Seal between a 7 inch touch screen and the plastic shell above it, on a robot that serves food. Datum is the middle of the screen. The glass measures 102 by 166 mm, with 2 mm corners, and its lit area is 90 by 154 mm. The shell's opening is 92 by 156 mm, on the same middle. Once the screen is clamped from behind, glass and shell lie 2 mm apart, give or take a few tenths. Splashes and crumbs must not get in, fingers press the glass all day, and the seal must not show in the opening. It should also hold the screen in place while the clamp is fitted. 2,000 a year.

A gap that varies by tenths wants a soft seal with some reserve. Foam 3 mm thick, squeezed to 2, is pressed by a third and still touches where the gap is wider. A finger presses the glass away from the shell, onto the clamp, and the squeezed foam swells after it and keeps the gap shut.

The ring's outside follows the glass, 102 by 166 mm, so it can be lined up by eye. It is 4.5 mm wide, which puts its inner edge at 93 by 157 mm. That is 0.5 mm outside the shell's opening on every side, so the foam stays hidden from straight above, and 1.5 mm clear of the lit area. At a slant its edge can be seen in the 2 mm gap, so the foam must be black, like the shell, and pass for shadow.

It is die cut in one piece from closed-cell foam tape with adhesive on both faces. Open-cell foam, squeezed by only a third, would let liquid soak through. Four separate strips would leave a joint at each corner for liquid to enter. The adhesive holds the screen until the clamp is on.

CAD program (build123d, mm):

```python
"""Screen gasket."""

import math
from functools import cache
from build123d import *

def frame(u0, u1, v0, v1, *radius):
    """Corners of a rectangle, anticlockwise."""
    return [(u0, v0, *radius), (u1, v0, *radius), (u1, v1, *radius), (u0, v1, *radius)]


SCREEN_L = 90
SCREEN_W = 154
GASKET_W = 4.5
GASKET_T = 3
Z = Vector(0, 0, 1)
CUT = Mode.SUBTRACT


def rounded_path(corners, inset=0.0, closed=True):
    """Lines and arcs through corners (u, v, radius), moved to their left by inset."""
    spots, turns = [Vector(*c[:2]) for c in corners], []
    for k, spot in enumerate(spots):
        a, b = (spot - spots[k - 1]).normalized(), (spots[(k + 1) % len(spots)] - spot).normalized()
        if not closed and k in (0, len(spots) - 1):
            a = b = b if k == 0 else a
        turn = math.atan2(a.cross(b).Z, a.dot(b))
        left = Z.cross(a + b).normalized()
        spot = spot + left * (inset / math.cos(turn / 2))
        if len(corners[k]) < 3 or abs(turn) < 1e-9:
            turns.append([spot])
            continue
        r = max(corners[k][2] - math.copysign(1, turn) * inset, 0.5)
        run = r * abs(math.tan(turn / 2))
        turns.append([spot - a * run, spot + left * math.copysign(r / math.cos(turn / 2) - r, turn), spot + b * run])
    edges = []
    for k, points in enumerate(turns):
        if len(points) == 3:
            edges.append(Edge.make_three_point_arc(*points))
        if closed or k + 1 < len(turns):
            edges.append(Edge.make_line(points[-1], turns[(k + 1) % len(turns)][0]))
    return edges


def outline(plane, corners, inset=0.0):
    """Sketch: a polygon with round corners, given anticlockwise."""
    return plane * Face(Wire(rounded_path(corners, inset)))


def prism(sketch, way, length, mode=Mode.ADD):
    extrude(sketch, length, dir=way, mode=mode)


def pair(half, middle=0):
    return (middle - half, middle + half)


SCREEN_GLASS = frame(*pair(SCREEN_L / 2 + 6), *pair(SCREEN_W / 2 + 6), 2)


@cache
def make_screen_gasket():
    with BuildPart() as gasket:
        prism(outline(Plane.XY, SCREEN_GLASS), Z, GASKET_T)
        prism(outline(Plane.XY, SCREEN_GLASS, GASKET_W), Z, GASKET_T, CUT)
    return gasket.part


result = make_screen_gasket()
```
